This cover sits over the spinning plate of a wall sander, gathers the dust and floats on the hub, so that its brush follows the wall. Heights are from the circlip it rests on; x and y from the disc's axis.

- Slides 6 mm up a hub barrel that tapers from 39.7 mm at 0 to 40.2 at 13.
- A stop block, 67 × 77 mm, ends the stroke with its lower edge at 13.
- Four guides in that block, 6.4 mm bore, on a 32 mm radius at 45 degrees, from 13 to 25; holes of 6.8 mm or more carry on through the hub's plate above, up to 29.
- Coil spring, 45 inside and 49 outside, seated at 2; pushes 9 to 12 N.
- Brush-carrying ring, 209 mm bore, seats at −4 with twelve 2.2 mm tapping screws on a 108 mm radius, 6 mm into this part.
- Suction hose, 31 mm bore, leaves upward at x −55, y −60.
- Plate below: 206 mm across, top at −11, rising to −5 at the middle.
- Knocks against walls; 20,000 a year.

ABS takes knocks, is light at the far end of a pole, and moulds well in a wide, thin shape. The top is 2.5 mm thick and 208 mm across, and lies at 7 mm, so it meets the stop block after 6 mm.

In the middle a sleeve of 40.4 mm bore slides on the barrel. It is only 7 mm long and would tilt alone, so four 6 mm pegs rise 15 mm into the guides, 9 mm deep at rest. They are cored to 2.8 mm against sink marks. A ring-shaped pocket beside the sleeve seats the spring. A 5 mm bank surrounds the place where the stop block lands.

The hose's spigot is 31 mm outside and 27.6 mm in the bore at its foot, with a thicker foot below. It points along the axis, so the mould's core forms it without a slide. A 2 mm flange at the edge carries the brush ring, with twelve small bosses beneath that give the screws their depth.

The model, in FreeCAD:

```python
"""Shroud. The circlip lies at z = -55 here, so the brief's heights are z + 55."""

import math
import FreeCAD as App
import Part
from FreeCAD import Vector

WALL, DRAFT = 2.5, 1
HUB_X = 33
HUB_Y = 38
HUB_CORNER = (29.5, 33)
BARREL_D = 40
SHROUD_TOP = -48
SHROUD_FLAT = 104
SLEEVE_END = -55
SEAT_X, SEAT_Y, SEAT_R, SEAT_H = 45, 58, 30, 5  # the raised seat round the guide block
RIM_SCREWS = 12
RIM_SCREW_R = 108
FLANGE_R, FLANGE_Z, FLANGE_T = 112.6, -59, 2  # the rim ring is screwed down on it
GUIDE_R, GUIDE_D = 32, 6  # the shroud's four pegs
SPIGOT, HOSE_BORE, SPIGOT_L, SPIGOT_FOOT = (-55, -60), 31, 24, 11
SPRING_SEAT = -53


def tan(angle):
    return math.tan(math.radians(angle))


def rect(x0, y0, x1, y1, r):
    return [(x0, y0, r), (x1, y0, r), (x1, y1, r), (x0, y1, r)]


def outline(corners, z, inset):
    """A polygon of corners (x, y, radius) at height z, drawn in by inset."""
    up = Vector(0, 0, 1)
    spots = [Vector(x, y, z) for x, y, _ in corners]
    ends, edges = [], []
    for k, (spot, (_, _, r)) in enumerate(zip(spots, corners)):
        a = (spot - spots[k - 1]).normalize()
        b = (spots[(k + 1) % len(spots)] - spot).normalize()
        inward = up.cross(a + b)
        centre = spot + inward * (r / (1 + a.dot(b)))
        radius = r - inset
        ends.append((
            centre - up.cross(a) * radius,
            centre - inward * (radius / inward.Length),
            centre - up.cross(b) * radius,
        ))
    for k, (start, middle, end) in enumerate(ends):
        edges += [Part.LineSegment(ends[k - 1][2], start).toShape(), Part.Arc(start, middle, end).toShape()]
    return Part.Wire(edges)


def drafted(corners, z0, z1, draft, inset):
    """The outline extruded from z0, narrowing toward z1."""
    sections = [outline(corners, z0, inset), outline(corners, z1, inset + abs(z1 - z0) * tan(draft))]
    return Part.makeLoft(sections, True, True)


def post(d, spots, z0, z1, draft):
    """Round bars from z0 to z1, d across at z0."""
    length = abs(z1 - z0)
    way = Vector(0, 0, math.copysign(1, z1 - z0))
    bar = Part.makeCone(d / 2, d / 2 - length * tan(draft), length, Vector(0, 0, z0), way)
    return [bar.translated(Vector(x, y, 0)) for x, y in spots]


def pilot(spots, mouth, floor, d):
    """Cored holes for tapping screws."""
    return post(d + 0.15, spots, mouth, floor, 0.6)


def turned(profile):
    """A profile of (diameter, z) revolved about z."""
    points = [Vector(d / 2, 0, z) for d, z in profile]
    face = Part.Face(Part.makePolygon(points + points[:1]))
    return face.revolve(Vector(0, 0, 0), Vector(0, 0, 1), 360)


def ring(radius, count, start=0):
    """Points evenly spaced round a circle."""
    angles = [math.radians(start + 360 / count * k) for k in range(count)]
    return [(radius * math.cos(a), radius * math.sin(a)) for a in angles]


PEGS = ring(GUIDE_R, 4, 45)
HUB_SIDE = [(HUB_X, -10, 25), (HUB_X, 10, 25), (*HUB_CORNER, 8), (9, HUB_Y, 25), (-9, HUB_Y, 25), (-HUB_CORNER[0], HUB_CORNER[1], 8)]
HUB_PLAN = [(s * x, s * y, r) for s in (1, -1) for x, y, r in HUB_SIDE]
RIM_SPOTS = ring(RIM_SCREW_R, RIM_SCREWS)


def shroud_seat(wall=0):
    """A bank with a well for the guide block to sink into; with a wall, the hollow under it."""
    foot, top = SHROUD_TOP - 2 * wall, SHROUD_TOP + SEAT_H - wall
    bank = drafted(rect(-SEAT_X, -SEAT_Y, SEAT_X, SEAT_Y, SEAT_R), foot, top, 45, -0.6 * wall)
    return bank.cut(drafted(HUB_PLAN, foot, top, -3, -1.2 - 0.8 * wall))


top, inner, edge, flange = SHROUD_TOP, SHROUD_TOP - WALL, 2 * SHROUD_FLAT, FLANGE_Z - FLANGE_T

shroud = turned([
    (BARREL_D + 0.4, top), (44.2, top), (44.5, SPRING_SEAT), (50, SPRING_SEAT), (50.3, top),
    (edge - 2, top), (edge, top - 1), (edge + 0.4, FLANGE_Z),
    (2 * FLANGE_R, FLANGE_Z), (2 * FLANGE_R + 0.1, flange), (edge - 4, flange), (edge - 4.4, inner),
    (54.6, inner), (54.2, SLEEVE_END), (BARREL_D + 0.6, SLEEVE_END),
])
shroud = shroud.fuse(shroud_seat()).cut(shroud_seat(WALL)).removeSplitter()

shroud = shroud.fuse(post(GUIDE_D, PEGS, top, top + 15, 0.6))
shroud = shroud.cut(post(2.8, PEGS, inner, top + 13, 0.6))

shroud = shroud.fuse(post(HOSE_BORE + 3.15, [SPIGOT], top, top + SPIGOT_FOOT, 0.6))
shroud = shroud.fuse(post(HOSE_BORE, [SPIGOT], top + SPIGOT_FOOT, top + SPIGOT_L, 0.5))
shroud = shroud.cut(post(HOSE_BORE - 3.4, [SPIGOT], inner - 1, top + SPIGOT_L + 1, 0.5))

shroud = shroud.fuse(post(4.6, RIM_SPOTS, flange, FLANGE_Z - 7.5, DRAFT))
shroud = shroud.cut(pilot(RIM_SPOTS, FLANGE_Z, FLANGE_Z - 6.3, 1.65))

result = shroud.removeSplitter()
Part.show(result)
```
